Top and two sides of a shielded cage for four optical modules. Datum: x = 0 middle, y = 0 mouth, z = 0 mid-height; mm.
- Inside 28.25 wide, top's underside z = 12.35, rear y = 64.25; bezel cut-out 29.75 × 26.2.
- Board face z = −12.9; five plated 1.05 holes a side, x = ±14.25, y = 11.7 + 8.2i.
- Latch tabs 0.3 × 1.5 cross the right side at z = 3.25 (y = 12.4, 34.1) and −3.25 (y = 8.1, 29.4); left side: z signs swapped. Each carries 11 N forward.
- Divider tabs 0.25 × 1.5 cross the top at x = 0, y = 14.7, 35.2 and 51.6, each ±1.65.
- Floor clasps, 4.4 wide, y = 15.8 and 32.2; windows 2.0 × 1.7 from z = −11 up, 1.1 openings below.
- Rear-cover barbs 1.4 wide, y = 57.1 to 58.7, x = ±3.625, ±10.625; bends behind y = 63.
- Plastic bar crosses the sides behind y = 60.4, below z = −8.3.
- Cooling holes at most 3.
- 200,000 a year.

Top and sides are one blank of 0.25 nickel silver, folded twice. That leaves no seam along the upper corners, and the cut edges need no plating. At this volume a progressive die pierces every opening before the folds.

Each side ends in five eye-of-the-needle pins, 1.2 wide for the 1.05 holes, with shoulders that stand on the board and end the press stroke. A foot 0.8 wide does the same through each clasp.

Slots are 1.7 long for the 1.5 tabs, and set off to the side where the tab folds. An 11 N pull on a 0.3 × 0.25 edge is about 150 MPa, which hard strip carries.

Two barbs a side are cut from the wall and raised 0.28, just over one sheet, so the floor's windows snap over them. The top has windows for the rear cover's barbs and notches over its bends. Between the notches it rests on the cover's edge.

Vents are 2.0 across at 4.6 pitch, under the 3 mm limit: 33 a side and 32 on top.

The part in CadQuery (millimetres):

```python
"""Shell."""

from math import cos, radians, sin, tan
import cadquery as cq

T = 0.25
BEND_R = 0.25
PLAY = 0.1
CUT = 0.3
PORT_W = 14.0
PORT_H = 8.95
BAND, LENGTH, TOP_L, STANDOFF = 6.8, 64.25, 63.0, 0.3
PITCH = PORT_W + T
COLUMNS = (PITCH / 2, -PITCH / 2)
IN_W, IN_H = PORT_W + T / 2, BAND / 2 + PORT_H  # half sizes inside
OUT_W, OUT_H = IN_W + T, IN_H + T
BOARD = -OUT_H - STANDOFF
VENT_D, VENT_PITCH, VENTS = 2.0, 4.6, 11
SIDE_VENT_Y, SIDE_VENT_Z, TOP_VENT_Y, TOP_VENT_X = 12.0, 6.5, 12.8, 3.9
PIN_L, PIN_W, SHOULDER_W, PIN_PITCH = 3.05, 1.2, 2.0, 8.2  # for plated holes of 1.05
PIN_Y = [11.7 + i * PIN_PITCH for i in range(5)]
EYE = (0.4, 1.4)
LIFT = PIN_L - BOARD
TAB_W = 1.5
SLOT_W = 0.5
SLOT_SHIFT = (SLOT_W - T - PLAY) / 2  # a slot is wider on the side of the fold
TOP_TAB_Y = [y + dy for y in (14.7, 35.2, 51.6) for dy in (-1.65, 1.65)]
SIDE_TAB_Y = {1: (12.4, 34.1), -1: (8.1, 29.4)}  # upper and lower leg of the right latch plate
CLASP_Y = [PIN_Y[i] + PIN_PITCH / 2 for i in (0, 2)]
CLASP_W = 4.4
FOOT_W = 0.8
LANCE_W, LANCE_L, LANCE_RISE = 1.4, 1.6, 12
CLASP_LANCE_Z, COVER_LANCE_Y = -11.0, 57.1
COVER_LANCE_X = [x + dx for x in COLUMNS for dx in (-3.5, 3.5)]
FLANGE_W = 4.0
LATCH_T = 0.3  # heavier strip than the walls', since a tongue alone holds a module against 90 N
LEG_Z = (BAND - LATCH_T) / 2
KEY_Y = 60.4
KEY_H = 5.6
RAIL_H = 1.0


def slant(point, length, angle):
    return point[0] + length * cos(radians(angle)), point[1] + length * sin(radians(angle))


def board_pin(length, width, eye):
    """An eye-of-the-needle pin under a wall, with a shoulder that stands on the board."""
    neck, belly, tip = (0.3 * width, -0.15 * length), (width / 2, -length / 2), (0.1 * width, -length)
    rise = STANDOFF + T
    shoulder = SHOULDER_W / 2 - rise / tan(radians(55))
    return (
        cq.Workplane("YZ", origin=(-OUT_W, 0, BOARD))
        .moveTo(-SHOULDER_W / 2, rise)
        .lineTo(SHOULDER_W / 2, rise)
        .lineTo(shoulder, 0)
        .lineTo(neck[0], 0)
        .lineTo(*neck)
        .threePointArc(belly, tip)
        .lineTo(-tip[0], tip[1])
        .threePointArc((-belly[0], belly[1]), (-neck[0], neck[1]))
        .lineTo(-neck[0], 0)
        .lineTo(-shoulder, 0)
        .close()
        .moveTo(0, belly[1])
        .ellipse(eye[0] / 2, eye[1] / 2)
        .extrude(2 * OUT_W)
    )


def side_wall(length, top):
    """An upright wall with its pins, its vents and the notch for the pipe base."""
    outline = (
        cq.Workplane("YZ", origin=(-OUT_W, 0, -IN_H))
        .rect(length, IN_H + top, centered=False)
        .extrude(2 * OUT_W)
    )
    pin = board_pin(PIN_L, PIN_W, EYE)
    for y in PIN_Y:
        outline = outline.union(pin.translate((0, y, 0)))
    vents = (
        cq.Workplane("YZ", origin=(-OUT_W, SIDE_VENT_Y, 0))
        .rarray(VENT_PITCH, SIDE_VENT_Z, VENTS, 3, center=(False, True))
        .circle(VENT_D / 2)
        .extrude(2 * OUT_W)
    )
    notch = (
        cq.Workplane("YZ", origin=(-OUT_W, KEY_Y, BOARD))
        .rect(length, KEY_H - RAIL_H, centered=False)
        .extrude(2 * OUT_W)
    )
    return outline.cut(vents).cut(notch)


def lance(body, plane):
    """Cuts a barb free in the body and raises it; it points along x from its root at the plane's origin."""
    opening = cq.Workplane(plane).box(LANCE_L + CUT, 2 * T, LANCE_W + 2 * CUT, centered=(False, True, True))
    bend = (BEND_R + T / 2) * tan(radians(LANCE_RISE / 2))
    end = slant((T, 0), bend, LANCE_RISE)
    tip = slant((T, 0), LANCE_L - T, LANCE_RISE)
    barb = (
        cq.Workplane(plane)
        .workplane(offset=-LANCE_W / 2)
        .moveTo(-T, -T / 2)
        .lineTo(T - bend, -T / 2)
        .tangentArcPoint(slant(end, -T / 2, LANCE_RISE + 90), relative=False)
        .lineTo(*slant(tip, -T / 2, LANCE_RISE + 90))
        .lineTo(*slant(tip, T / 2, LANCE_RISE + 90))
        .lineTo(*slant(end, T / 2, LANCE_RISE + 90))
        .tangentArcPoint((T - bend, T / 2), relative=False)
        .lineTo(-T, T / 2)
        .close()
        .extrude(LANCE_W)
    )
    return body.cut(opening).union(barb)


wall = IN_W + T / 2
inside = (
    cq.Workplane("XY", origin=(0, 0, -LIFT))
    .box(2 * IN_W, LENGTH, LIFT + IN_H, centered=(True, False, False))
    .edges("|Y and >Z")
    .fillet(BEND_R)
)
shell = (
    cq.Workplane("XY", origin=(0, 0, -LIFT))
    .box(2 * OUT_W, LENGTH, LIFT + OUT_H, centered=(True, False, False))
    .edges("|Y and >Z")
    .fillet(BEND_R + T)
    .cut(inside)
)

# room for a clasp's bend, and a foot in its middle
clasps = cq.Workplane("YZ", origin=(-OUT_W, 0, BOARD)).pushPoints([(y, 0) for y in CLASP_Y])
room = clasps.rect(CLASP_W + 2 * CUT, STANDOFF + T + BEND_R, centered=(True, False)).extrude(2 * OUT_W)
feet = clasps.rect(FOOT_W, STANDOFF + T + BEND_R, centered=(True, False)).extrude(2 * OUT_W)
shell = shell.intersect(side_wall(LENGTH, OUT_H).cut(room).union(feet))

for side in (1, -1):
    slots = (  # slots for the latch plate's tabs
        cq.Workplane("YZ")
        .pushPoints([(y, side * (leg * LEG_Z - SLOT_SHIFT)) for leg in (1, -1) for y in SIDE_TAB_Y[leg]])
        .rect(TAB_W + 2 * PLAY, SLOT_W + LATCH_T - T)
        .extrude(side * OUT_W)
    )
    shell = shell.cut(slots)
    for y in CLASP_Y:
        shell = lance(shell, cq.Plane(origin=(side * wall, y, CLASP_LANCE_Z), xDir=(0, 0, 1), normal=(0, side, 0)))

staggered = [(x, i * VENT_PITCH) for i in range(VENTS) for x in ((-TOP_VENT_X, TOP_VENT_X) if i % 2 else (0,))]
openings = (
    cq.Workplane("XY", origin=(0, 0, IN_H))
    .pushPoints([(column + x, TOP_VENT_Y + y) for column in COLUMNS for x, y in staggered])
    .circle(VENT_D / 2)
    .extrude(T)
)
shell = shell.cut(openings)
tab_slots = (  # slots for the divider's tabs
    cq.Workplane("XY", origin=(0, 0, IN_H))
    .pushPoints([(SLOT_SHIFT, y) for y in TOP_TAB_Y])
    .rect(SLOT_W, TAB_W + 2 * PLAY)
    .extrude(T)
)
shell = shell.cut(tab_slots)
windows = (  # windows for the rear cover's lances
    cq.Workplane("XY", origin=(0, 0, IN_H))
    .pushPoints([(x, COVER_LANCE_Y) for x in COVER_LANCE_X])
    .rect(LANCE_W + CUT, LANCE_L + 2 * PLAY, centered=(True, False))
    .extrude(T)
)
shell = shell.cut(windows)
notches = (  # notches over its bends; between them the top lies on its edge
    cq.Workplane("XY", origin=(0, 0, IN_H))
    .pushPoints([(x, TOP_L) for x in COVER_LANCE_X])
    .rect(FLANGE_W - 2 * CUT, LENGTH - TOP_L, centered=(True, False))
    .extrude(T)
)
shell = shell.cut(notches)

result = shell
```
